- Steers cardboard cases, 235 mm wide and 145 mm high, along a roller conveyor to a robot's pick-up point. The lane is 245 mm wide.
- Datum: the middle of the face the cases touch, 40 mm above the rollers; x runs with the cases.
- Three 14 mm rods hold it from behind, at x = -435, 390 and 505, each with an M6 thread in its end.
- A photo sensor with an M18 x 1 thread looks through at x = 447.5, and must not stand proud.
- A stop plate crosses the lane at x = 740.
- The gripper comes down on the case tops; keep 50 mm below them.
- A skewed case pushes with 100 N, anywhere between the rods. Bend less than 5 mm, the play beside a case.
- 120 a year.

Bending between the rods sets the thickness. The longest gap is 825 mm. A 50 x 10 mm aluminium bar gives 100 x 825³ / (48 x 69,000 x 4167) = 4.1 mm, even taken as loosely supported. At 8 mm thick it would be 8 mm, more than the play.

So it is flat bar in 6061-T6, sawn to 1450 mm. That leaves 15 mm to the stop plate. At 50 mm high, the bar ends 80 mm below the case tops, clear of the gripper.

The M6 screws go in from the cases' side, in countersinks, so no head catches the cardboard. The sensor screws straight into the bar: 10 mm of metal holds ten turns of its fine thread, and its lens can sit level with the face.

The long edges are broken by 0.3 mm with a brush, since cases and hands slide along them.

The part in build123d (millimetres):

```python
"""Near guide. z = 0 is the face along which the cases run; x runs with the cases."""

from build123d import *

EDGE_BREAK = 0.3  # of the cut edges that a hand meets
CLEAR = {3: 3.4, 4: 4.5, 5: 5.5, 6: 6.6, 8: 9, 10: 11, 12: 13.5, 16: 17.5}
SENSOR_D = 18
ZONE_SENSORS = (-1290, -1680)
GUIDE = (10, 50)
GUIDE_LONG = 1450
GUIDE_X = -1585
LONG_RODS = (-1195, -1080)
NEAR_ROD = -2020
FAR_RODS = (-2100, -1400)
DOWN = (Align.CENTER, Align.CENTER, Align.MAX)


def revolved(*profile):
    """A body of revolution about z, from (radius, z) corners."""
    with BuildPart() as body:
        with BuildSketch(Plane.XZ):
            Polygon(*profile, align=None)
        revolve(axis=Axis.Z)
    return body.part


def bored(d, depth):
    """Cuts a hole downward at the current locations."""
    Cylinder(d / 2, depth, align=DOWN, mode=Mode.SUBTRACT)


def sunk_d(m):
    return round(2.24 * m + 0.2, 2)


def countersunk(m, t):
    """Cuts a seat for an ISO 10642 head, and the hole under it, downward at the current locations."""
    top, hole = sunk_d(m) / 2, CLEAR[m] / 2
    add(revolved((0, 0), (top, 0), (hole, hole - top), (hole, -t), (0, -t)), mode=Mode.SUBTRACT)


BLOCK_X = sum(LONG_RODS) / 2
side = -1

with BuildPart() as guide:
    Box(GUIDE_LONG, GUIDE[1], GUIDE[0], align=DOWN)
    chamfer(guide.edges().filter_by(Axis.Z, reverse=True), EDGE_BREAK)
    with Locations(*[(x - GUIDE_X, 0) for x in (FAR_RODS if side > 0 else (NEAR_ROD, *LONG_RODS))]):
        countersunk(6, GUIDE[0])
    with Locations(*[(x - GUIDE_X, 0) for x in (ZONE_SENSORS if side > 0 else [BLOCK_X])]):
        bored(SENSOR_D, GUIDE[0])

result = guide.part
```
